Everything on a 38 kg indoor reception robot stands on or hangs from this floor plate, underside 52 mm above the floor, 50 a year; a push brings 39 N m through the legs. From the neck axis (y rearward, mm) it carries leg feet (M6, 52 × 52 about ±71, −45), castor arms (M6 at 0, −251 and −228; ±64 and ±87, 106), welded suspension brackets (±128, −216), a lidar (M4 on 98 diameter at 0, −187), a battery strap (M4, 248 × 30 about 0, 38), a socket bracket (M5 at ±32, 108), three floor sensors and electronics (M3, to layout), and the cover's skirt by six M4 screws 70 above the floor at y −228, −18 and 94. It must clear 140 × 40 tyres at ±182, −126, with 56 mm brakes inboard and 29 mm wide suspension arms rising at ±128, and castor forks that sweep 46 mm circles at 0, −296 and ±132, 106.

One plate can hold all these positions true to each other, so I laser-cut it from 6 mm S235. That thickness gives an M6 screw a full diameter of thread, so no nuts are needed underneath, and mild steel takes the suspension brackets' welds.

Two 8 mm holes at each bracket take jig pins, which place it for welding.

Six tabs, 16 mm wide, are bent up and lean with the skirt, so that its screws pull square to the surface. They save six separate brackets. Their M4 holes begin less than 3 mm above the bend, which would pull them out of round, so they are drilled and tapped after bending, not laser-cut.

Beside the tyres the edge runs at 156 mm from the middle, which leaves 6 mm to the rubber. Two deeper notches on each side let the brake and the suspension arm through. The castor openings have a 32 mm radius, more than the forks sweep, and the spare room lets cooling air in.

The plate is powder coated after welding.

CAD program (CadQuery, mm):

```python
"""Chassis. Steel plate, with its underside on z = 0, 52 above the floor; six tabs lean against the cover's skirt. Pins in the jig holes place the pivot brackets for welding, and a bar through both lines them up. Air comes in round the castors."""

import math
import cadquery as cq

AXLE_Y = -126
LEFT, RIGHT = 1, -1
SIDES = (LEFT, RIGHT)
BASE_WALL = 2.8
BASE_PLAN = ((27, -350), (58, -363), (98, -365), (134, -353), (160, -324), (174, -280), (182, -220), (189, -140), (195, -60), (197, 0), (198, 55), (198, 102), (194, 128), (179, 141), (144, 145), (80, 145))
BASE_WAIST = -60
BASE_ROWS = ((50, 198, -365, -337, 145), (88, 196, -355, -327, 142), (114, 194, -331, -294, 138), (134, 190, -292, -236, 131), (149, 180, -241, -178, 119), (159, 161, -188, -140, 99), (163, 128, -130, -105, 66))
LIDAR_Y = -187
LEG_X = 71
LEG_Y = -45
SLIP = 0.2
CHASSIS_Z = 52
CHASSIS_T = 6
CHASSIS_BEND = 7
FLOOR_Z = CHASSIS_Z + CHASSIS_T
COVER_SCREW_Y, COVER_SCREW_Z, TAB_W = (-228, -18, 94), 70, 16
WHEEL_BAY_X, TAIL_Y, NOSE_Y = 156, 124, -330
TAIL_SCREWS = [(x, TAIL_Y - 16) for x in (-32, 32)]
NOSE_CASTOR_Y, REAR_CASTOR, CASTOR_BAY_R = -296, (132, 106), 32
OUTRIGGER_SCREWS = [(x, 0) for x in (-45, -68)]
PIVOT_X = 128
PIVOT_Y = -216
JIG_HOLES = [(0, y) for y in (-16, 16)]
JIG_HOLE_D = 8
RISER_BAY, BRAKE_BAY = (102, (-17, 22)), (143, (-31, 34))  # notches in the chassis: inner edge, and ends from the axle
FLOOR_SENSOR = (20, 11, 16)
FLOOR_SENSOR_EARS = [(x, 0) for x in (-14.5, 14.5)]
FLOOR_SENSORS = {"left floor": (90, -316, 0), "right floor": (-90, -316, 0), "rear floor": (0, 90, 180)}  # x, y, turn
BATTERY = (220, 84, 76)
BATTERY_Y = 38
STRAP_T = 1.5
STRAP_W = 50
STRAP_FOOT = 20
POST_PCD = 98
UNITS = {"Wheel driver": (60, 120, 32), "Motion computer": (54, 84, 26), "Converter": (44, 84, 30), "Logic converter": (44, 64, 24)}
UNIT_SPOTS = (("Wheel driver", -82, -222), ("Motion computer", 0, -62), ("Converter", 156, 10), ("Logic converter", -156, 0))
POWER_BOARD, POWER_AT = (88, 140), (102, -230)
FOOT_HOLES = 52


def graded(rows, count):
    """Rows at even steps, on curves that pass through the given ones and never overshoot them."""
    steps = [math.hypot(b[0] - a[0], max(abs(v - u) for u, v in zip(a[1:], b[1:]))) for a, b in zip(rows, rows[1:])]
    rates = [[(v - u) / h for u, v in zip(a, b)] for a, b, h in zip(rows, rows[1:], steps)]
    slopes = [rates[0], *([2 * p * q / (p + q) if p * q > 0 else 0 for p, q in zip(a, b)] for a, b in zip(rates, rates[1:])), rates[-1]]
    out = []
    for i in range(count):
        s, k = i * sum(steps) / (count - 1), 0
        while k < len(steps) - 1 and s > steps[k]:
            s, k = s - steps[k], k + 1
        t, h = s / steps[k], steps[k]
        out.append([(1 + 2 * t) * (1 - t) ** 2 * a + t * (1 - t) ** 2 * h * p + t * t * (3 - 2 * t) * b + t * t * (t - 1) * h * q
                    for a, b, p, q in zip(rows[k], rows[k + 1], slopes[k], slopes[k + 1])])
    return out


def shoes(z, half, toe, notch, tail):
    """Points round a level section of the base: its plan at the skirt, drawn in to these sizes."""
    _, half_0, toe_0, _, tail_0 = BASE_ROWS[0]
    side = [(x * half / half_0, BASE_WAIST + (y - BASE_WAIST) * ((toe if y < BASE_WAIST else tail) - BASE_WAIST) / ((toe_0 if y < BASE_WAIST else tail_0) - BASE_WAIST))
            for x, y in BASE_PLAN]
    side[0] = (side[0][0], (notch + side[1][1]) / 2)
    return [cq.Vector(x, y, z) for x, y in [(0, tail), *((-x, y) for x, y in reversed(side)), (0, notch), *side]]


def room_inside(rows, wall, ends, count):
    """The room inside a smooth body through level sections. ends: how far its floor and roof lie inside the first and last row."""
    rings = [shoes(*row) for row in graded(rows, count)]
    lengths = [0.0]
    for a, b in zip(rings[0], rings[0][1:] + rings[0][:1]):
        lengths.append(lengths[-1] + math.sqrt((b - a).Length))
    rooms = []
    for i, ring in enumerate(rings):
        below, above = rings[max(i - 1, 0)], rings[min(i + 1, count - 1)]
        room = []
        for k, point in enumerate(ring):
            along = (ring[(k + 1) % len(ring)] - point).normalized() + (point - ring[k - 1]).normalized()
            inner = point - along.cross(above[k] - below[k]).normalized() * wall
            room.append(cq.Vector(inner.x, inner.y, {0: point.z + ends[0], count - 1: point.z - ends[1]}.get(i, inner.z)))
        rooms.append(room)
    return cq.Solid.makeLoft([cq.Wire.assembleEdges([cq.Edge.makeSpline(room, periodic=True, parameters=lengths)]) for room in rooms])


ORIGIN = [(0, 0)]


def circle_of(pcd, count=4, start=45):
    return [(pcd / 2 * math.cos(a), pcd / 2 * math.sin(a)) for a in (math.radians(start + 360 * k / count) for k in range(count))]


def corners(x, y, at=(0, 0)):
    return [(at[0] + i * x / 2, at[1] + j * y / 2) for i in (-1, 1) for j in (-1, 1)]


def flange(at, heading, width, length, t, radius, angle=90):
    """A bend and its leg, on the edge of a sheet that lies on z = 0. It starts at a point, heading so many degrees from +x."""
    turn = math.radians(angle)

    def arm(r, part, leg=0):
        a = turn * part
        return (r * math.sin(a) + leg * math.cos(a), t + radius - r * math.cos(a) + leg * math.sin(a))

    return (
        cq.Workplane("XZ")
        .moveTo(*arm(radius, 0))
        .threePointArc(arm(radius, 0.5), arm(radius, 1))
        .lineTo(*arm(radius, 1, length))
        .lineTo(*arm(radius + t, 1, length))
        .lineTo(*arm(radius + t, 1))
        .threePointArc(arm(radius + t, 0.5), arm(radius + t, 0))
        .close()
        .extrude(width / 2, both=True)
        .rotate((0, 0, 0), (0, 0, 1), heading)
        .translate(at)
    )


def cover_seats():
    """Where the side screws pass the inner face of the skirt, and the way out."""
    skirt = max(room_inside(BASE_ROWS, BASE_WALL, (-1, BASE_WALL), 26).Faces(), key=lambda face: face.Area())
    seats = []
    for y in COVER_SCREW_Y:
        line = cq.Edge.makeLine(cq.Vector(0, y, COVER_SCREW_Z), cq.Vector(300, y, COVER_SCREW_Z))
        at = sorted((v.Center() for v in line.split(skirt).Vertices()), key=lambda p: p.x)[-2]
        out = skirt.normalAt(at)
        seats += [(cq.Vector(side * at.x, at.y, at.z), cq.Vector(side * out.x, out.y, out.z)) for side in SIDES]
    return seats


def unit_holes(name):
    width, length, _ = UNITS[name]
    return corners(width - 12, length + 10)


def board_holes(size, at=(0, 0)):
    return corners(size[0] - 10, size[1] - 10, at)


def moved(points, at):
    return [(at[0] + x, at[1] + y) for x, y in points]


# places: x, y, turn
STRAP_SCREWS = corners(BATTERY[0] + 2 * STRAP_T + STRAP_FOOT + 5, STRAP_W - 20, (0, BATTERY_Y))
PIVOT_PLACES = [(side * PIVOT_X, PIVOT_Y, 0) for side in SIDES]
OUTRIGGER_PLACES = [(0, NOSE_CASTOR_Y, -90), *((side * REAR_CASTOR[0], REAR_CASTOR[1], 90 - 90 * side) for side in SIDES)]
FLOOR_SENSOR_PLACES = list(FLOOR_SENSORS.values())
FOOT_SCREWS = [p for side in SIDES for p in corners(FOOT_HOLES, FOOT_HOLES, (side * LEG_X, LEG_Y))]
LIDAR_POSTS = moved(circle_of(POST_PCD), (0, LIDAR_Y))
UNIT_SCREWS = [p for name, *at in UNIT_SPOTS for p in moved(unit_holes(name), at)]


def in_plan(places, points):
    out = []
    for x, y, turn in places:
        c, s = math.cos(math.radians(turn)), math.sin(math.radians(turn))
        out += [(x + c * u - s * v, y + s * u + c * v) for u, v in points]
    return out


def rounded_bays(points, width, length, radius):
    return cq.Workplane("XY").pushPoints(points).rect(width, length).extrude(CHASSIS_T).edges("|Z").fillet(radius)


t, bend = CHASSIS_T, CHASSIS_BEND
seats = cover_seats()
tabs, roots = [], []
for origin, normal in seats:
    out = cq.Vector(normal.x, normal.y, 0).normalized()
    lean = math.asin(normal.z)
    back = (t + bend + SLIP - (COVER_SCREW_Z - FLOOR_Z - bend) * math.sin(lean)) / math.cos(lean)
    root = cq.Vector(origin.x, origin.y, 0) - out * back
    tabs.append(flange(root, math.degrees(math.atan2(out.y, out.x)), TAB_W, COVER_SCREW_Z - FLOOR_Z - bend + 12, t, bend, 90 + math.degrees(lean)))
    along = cq.Vector(-out.y, out.x, 0) * (TAB_W / 2)
    if origin.x > 0:
        roots.append([(root - along).toTuple()[:2], (root + along).toTuple()[:2]])
half = [(120, NOSE_Y), (150, NOSE_Y + 26), *roots[0], (WHEEL_BAY_X, AXLE_Y - 84), (WHEEL_BAY_X, AXLE_Y + 78), (roots[1][0][0] - 2, AXLE_Y + 82),
        *roots[1], *roots[2], (REAR_CASTOR[0] + CASTOR_BAY_R + 4, REAR_CASTOR[1] + 6), (REAR_CASTOR[0], REAR_CASTOR[1] + 6), (REAR_CASTOR[0], TAIL_Y)]

chassis = cq.Workplane("XY").polyline(half + [(-x, y) for x, y in reversed(half)]).close().extrude(t)
chassis = chassis.cut(
    cq.Workplane("XY").center(0, NOSE_Y).slot2D(2 * (NOSE_CASTOR_Y - NOSE_Y) + 2 * CASTOR_BAY_R, 2 * CASTOR_BAY_R, 90).extrude(t)
)
chassis = chassis.cut(cq.Workplane("XY").pushPoints(in_plan(OUTRIGGER_PLACES[1:], ORIGIN)).circle(CASTOR_BAY_R).extrude(t))
for x, (front, back) in (RISER_BAY, BRAKE_BAY):
    bays = [(side * WHEEL_BAY_X, AXLE_Y + (front + back) / 2) for side in SIDES]
    chassis = chassis.cut(rounded_bays(bays, 2 * (WHEEL_BAY_X - x), back - front, 3))
chassis = chassis.cut(rounded_bays(in_plan(FLOOR_SENSOR_PLACES, ORIGIN), FLOOR_SENSOR[0] + 1, FLOOR_SENSOR[1] + 1, 1))

for tab in tabs:
    chassis = chassis.union(tab)
for origin, normal in seats:
    chassis = chassis.cut(cq.Solid.makeCylinder(4 / 2, t + 1, origin - cq.Vector(0, 0, CHASSIS_Z), normal * -1))

for points, d in ((FOOT_SCREWS + in_plan(OUTRIGGER_PLACES, OUTRIGGER_SCREWS), 6), (TAIL_SCREWS, 5), (in_plan(PIVOT_PLACES, JIG_HOLES), JIG_HOLE_D), (STRAP_SCREWS + LIDAR_POSTS, 4),
                  (UNIT_SCREWS + board_holes(POWER_BOARD, POWER_AT) + in_plan(FLOOR_SENSOR_PLACES, FLOOR_SENSOR_EARS), 3)):
    chassis = chassis.cut(cq.Workplane("XY").pushPoints(points).circle(d / 2).extrude(t))

result = chassis
```
